The delivery robot's round base has a wall of two half cylinders, 1 mm thick, with an inside radius of 264 mm. They meet at left and right with a 0.5 mm gap. We need a piece at each seam that joins the lower ends of both halves and ties them to the floor plate.

Take the top of the floor plate as datum. The plate is 3 mm mild steel with an edge radius of 263.7 mm, and it is painted after your piece is on. Each half has a 4.5 mm hole for an M4 screw, 14 mm above the datum and 11 mm from the seam along the skin. The screws go in from outside, and no tool reaches behind. A light strip runs along the inside of the wall from 40 mm above the datum.

Expect shoves of 100 N at a seam, in dry rooms. We need 600 a year.

Both wall ends must be pulled on to one surface, with screws from outside only. So the strap is a curved plate whose outer face has the wall's inside radius, 264 mm, and it carries the threads itself.

I choose 4 mm S235. It welds to the mild steel floor plate, and an M4 thread gets 4 / 0.7 = 5.7 turns in it. In 2 mm there would be fewer than three, and loose nuts could not be held. The 100 N shove is small for two such screws.

The strap is 44 mm long, so each hole lies 11 mm from its end as well as 11 mm from the seam. It is 24 mm high, which leaves 10 mm of steel above the screw centres and 16 mm free below the light strip.

The blank is laser cut and pressed to its radius in a curved die, as 44 mm is too short for bending rolls, then drilled and tapped, so that the threads stand square to the curved face.

The model, in CadQuery:

```python
"""Seam strap, facing -y. The z axis is that of the round wall, here called the drum; z = 0 is the ground, 38 mm below the top of the floor plate."""

import math
import cadquery as cq

SKIN = 1
PLATE = 3
WIDTH = 530
DRUM_Z = 35
FLOOR_TOP = DRUM_Z + PLATE
DRUM_R = WIDTH / 2
DRUM_IN = DRUM_R - SKIN
STRAP_W, STRAP_H, STRAP_T, SEAM_SCREW_Z, SEAM_SCREW_OFF = 44, 24, 4, 52, 11


def arc(length):
    """The angle that a length covers on the drum."""
    return math.degrees(length / DRUM_R)


def polar(r, angle):
    """A point in plan at radius r, the angle counted from -y."""
    a = math.radians(angle)
    return (r * math.sin(a), -r * math.cos(a))


half = arc(STRAP_W / 2)
r0, r1 = DRUM_IN - STRAP_T, DRUM_IN

strap = (
    cq.Workplane("XY", origin=(0, 0, FLOOR_TOP))
    .moveTo(*polar(r0, -half))
    .threePointArc(polar(r0, 0), polar(r0, half))
    .lineTo(*polar(r1, half))
    .threePointArc(polar(r1, 0), polar(r1, -half))
    .close()
    .extrude(STRAP_H)
)

screw_hole = cq.Workplane("XZ", origin=(0, 0, SEAM_SCREW_Z)).circle(4 / 2).extrude(DRUM_R + 10)
for s in (-1, 1):
    strap = strap.cut(screw_hole.rotate((0, 0, 0), (0, 0, 1), s * arc(SEAM_SCREW_OFF)))

result = strap
```
